Two of these carry a handbrake lever on its pivot, one pressed in from each side, so 3,000 are needed a year. The lever is 16 mm thick with a 14 mm bore, chamfered 0.5 mm at both ends, and stands centrally between frame plates that are 46 mm apart. It swings 38° on a fixed, hardened 11.92 mm sleeve that spans the whole gap. The lever must stay central without rubbing on the plates. At the hardest pull each side of the pivot takes 2,035 N, in a car with dust and little maintenance.

Phosphor bronze runs well on a hardened sleeve with little grease, and the shape is plain turning from bar. The bore is 12 mm, which gives 0.08 mm of play before pressing. The seat is 14.04 mm for a press fit in the lever and 7.5 mm long, so the two bushes stay 1 mm apart inside it. Its end is tapered to start the press.

There are 15 mm between the lever and each plate. Rather than add a loose spacer, I make the collar 14.85 mm long, so the bush itself centres the lever with 0.15 mm free on each side. The collar is 18 mm across and gives the lever a shoulder to seat on.

The long collar also lengthens the bearing to 22.35 mm. The pressure is then 2,035/(22.35 × 12) = 7.6 MPa, low for bronze.

The part in CadQuery (millimetres):

```python
"""Bush."""

import cadquery as cq

INSIDE = 46
EDGE = 0.5
BUSH_BORE = 12
BUSH_SEAT = 14
BUSH_D = 18
BUSH_IN = 7.5
BUSH_PLAY = 0.15
BUSH_PRESS = 0.04
LEVER_T = 16
BUSH_OUT = (INSIDE - LEVER_T) / 2 - BUSH_PLAY

seat = (BUSH_SEAT + BUSH_PRESS) / 2
bush = (
    cq.Workplane("XZ")
    .polyline(
        [
            (0, -BUSH_OUT),
            (BUSH_D / 2, -BUSH_OUT),
            (BUSH_D / 2, 0),
            (seat, 0),
            (seat, BUSH_IN - 1),
            (seat - EDGE / 2, BUSH_IN),
            (0, BUSH_IN),
        ]
    )
    .close()
    .revolve(360, (0, 0, 0), (0, 1, 0))
    .faces(">Z")
    .workplane(origin=(0, 0, 0))
    .hole(BUSH_BORE)
)

result = bush
```
